Job: a pull for a hot-swap power module of under 1 kg. Pulling it out of its socket may take 100 N.

The handle stands on the module's flat steel face, at the edge of a fan's outlet, and should block little of it. Two M3 screws, one above the other and 32 mm apart, come through the face from behind. One reaches 5.1 mm past the face and the other 6.2 mm. Their line is 4 mm from the module's side, where the next module begins almost at once, so stay within that. Nothing may stand out more than 35 mm into the aisle.

It is touched by hand, so it must be earthed through the face. It lives indoors and gets knocked by cords and trolleys. 20,000 a year.

Screws that arrive from behind want a thread in each end, and 4 mm to the module's side allows a rod of up to 8 mm. I take 7 mm mild steel, bent to a U. A 100 N pull at mid-span gives at most 100 × 32 / 4 = 800 Nmm, or 24 MPa, so stiffness in the hand and room for the threads set the size, not strength.

It stands out 29 mm. That leaves 22 mm behind the bar and 25 mm between the legs, enough for one finger; two side by side need 35 to 40 mm. One finger must then take the whole 100 N, which is a hard tug for a small hand. The bends have a 7 mm radius at the rod's middle, so 3.5 mm inside, half the rod's diameter. That is tight for mild steel, so trial bends must be checked for cracks.

Both ends are drilled and tapped M3, 9 mm deep, so neither screw can bottom. The rod is powder coated black against wear, with threads and end faces masked: the bare ends press on the face and earth the handle.

CAD program (FreeCAD, mm):

```python
"""Handle."""

import math

import FreeCAD as App
import Part
from FreeCAD import Vector

M3 = 3
FAN_PITCH = 32
HANDLE_D, HANDLE_OUT, HANDLE_R, HANDLE_TAP = 7, 29, 7, 9

reach = HANDLE_D / 2 - HANDLE_OUT
bend_y = reach + HANDLE_R
bend_z = FAN_PITCH / 2 - HANDLE_R
diagonal = HANDLE_R * math.sqrt(0.5)

start = Vector(0, -FAN_PITCH / 2, 0)
p0 = Vector(0, 0, -FAN_PITCH / 2)
p1 = Vector(0, bend_y, -FAN_PITCH / 2)
p2 = Vector(0, reach, -bend_z)
p3 = Vector(0, reach, bend_z)
p4 = Vector(0, bend_y, FAN_PITCH / 2)
p5 = Vector(0, 0, FAN_PITCH / 2)
path = Part.Wire(
    [
        Part.LineSegment(p0, p1).toShape(),
        Part.Arc(p1, Vector(0, bend_y - diagonal, -bend_z - diagonal), p2).toShape(),
        Part.LineSegment(p2, p3).toShape(),
        Part.Arc(p3, Vector(0, bend_y - diagonal, bend_z + diagonal), p4).toShape(),
        Part.LineSegment(p4, p5).toShape(),
    ]
)
holes = [
    Part.makeCylinder(
        M3 / 2, HANDLE_TAP, Vector(0, 0, side * FAN_PITCH / 2), Vector(0, -1, 0)
    )
    for side in (-1, 1)
]
profile = Part.Wire(Part.Circle(p0, Vector(0, -1, 0), HANDLE_D / 2).toShape())
handle = path.makePipeShell([profile], True, False).cut(holes)

result = handle
Part.show(result)
```
